- Carries a small drone's rotor and its gear: up to 8,300 rpm, 5.1 N mm and 0.5 N of upward pull.
- Datum: the lower face of the upper bush's flange, on the axis; up is positive.
- Bushes: oil-filled bronze, bore 1.54 mm. The upper one runs from 0 to +2.3, the lower from -8.45 to -6.15.
- Gear between them: hub from -5.95 to -0.65, bore 1.56. Its height sets the tooth mesh.
- Plastic rotor stem above: bore 1.46 from +2.5 to +3.7, then 1.26 up to a floor at +6.1.
- A cover's inner face lies at -8.6.
- The shaft, with its gear on, goes in from below through the upper bush; the stem is pressed on from above.
- Wanted: a little end float, without gauges in assembly.
- Dry and somewhat dusty air. Four in each drone, 800,000 a year.

At 800,000 a year I head the shaft from wire, since turning would cut most of the wire away to leave the collar. The steel is 420 stainless: it can be hardened to outlast the bronze and resists rust in dry air. The journals and the collar's upper face are ground after hardening.

The shaft is 14.4 mm long with 1.5 mm journals. The collar, 2.8 mm across and 0.6 mm thick, does two jobs. The gear is pressed up against it on a 1.6 mm seat, which fixes the mesh. Its upper face takes the lift on the bush. Where this face meets the journal, grinding leaves a radius, which I limit to 0.1 mm. With 0.02 mm of play all round, the edge of a plain bore would ride on this radius and hold the collar 0.04 mm off. I therefore ask the bush's designer for a 0.2 mm chamfer in the upper bush's bore at the flange, which clears the radius. The collar then bears on about 3.2 mm²: 0.5/3.2 = 0.16 MPa, which is light for oiled bronze.

The top 2.5 mm is reduced to 1.3 mm, so that the end can be knurled and still pass the bush. The stem is pressed on until its floor meets the shaft's end. It then stands 0.2 mm off the bush, and the collar 0.05 mm, so the float comes from the lengths alone. Peak torque gives the tip 16 x 5.1 / (π x 1.3³) = 12 MPa.

The model, in build123d:

```python
"""Rotor shaft. It stands on z = 0, which is 8.3 below the datum; the heights among the constants count from 9.6 below the datum."""

from build123d import *

CROWN_UNDER = 3.65
BUSH_FLANGE_T = 0.4
UPPER_BUSH = 10
SHAFT_D, SHAFT_L, SHAFT_Z, SHAFT_CHAMFER = 1.5, 14.4, 1.3, 0.2
GEAR_SEAT_D, COLLAR_D, COLLAR_T, TIP_D, TIP_L = 1.6, 2.8, 0.6, 1.3, 2.5  # the tip's knurl, 1.4 across, is not modelled; it passes the bush freely
FLOAT = 0.05
CORNER_R = 0.1  # the most that grinding may leave between journal and collar; a 0.2 chamfer in the upper bush's bore clears it
COLLAR_TOP = UPPER_BUSH - BUSH_FLANGE_T - FLOAT
SHAFT_TOP = SHAFT_Z + SHAFT_L
CROWN_HUB = (CROWN_UNDER, COLLAR_TOP - COLLAR_T)


def shaft_profile(stock=0):
    """(r, z) from the shaft's lower end: journal, gear seat, collar, journal and tip. stock is left on the faces that are ground."""
    journal, seat, collar, tip, c = SHAFT_D / 2 + stock, GEAR_SEAT_D / 2, COLLAR_D / 2, TIP_D / 2, SHAFT_CHAMFER
    neck = SHAFT_TOP - TIP_L
    profile = [(0, SHAFT_Z), (journal - c, SHAFT_Z), (journal, SHAFT_Z + c), (journal, CROWN_UNDER), (seat, CROWN_UNDER + c), (seat, CROWN_HUB[1]), (collar, CROWN_HUB[1]),
               (collar, COLLAR_TOP + stock), (journal, COLLAR_TOP + stock), (journal, neck - c), (tip, neck), (tip, SHAFT_TOP - c / 2), (tip - c / 2, SHAFT_TOP), (0, SHAFT_TOP)]
    return [(r, z - SHAFT_Z) for r, z in profile]


with BuildPart() as shaft:
    with BuildSketch(Plane.XZ):
        Polygon(*shaft_profile(), align=None)
    revolve(axis=Axis.Z)
    face_z = COLLAR_TOP - SHAFT_Z
    rims = shaft.edges().filter_by(GeomType.CIRCLE).filter_by_position(Axis.Z, face_z - 0.01, face_z + 0.01)
    fillet(rims.sort_by(SortBy.RADIUS)[0], CORNER_R)  # the inner rim of the collar's upper face

result = shaft.part
```
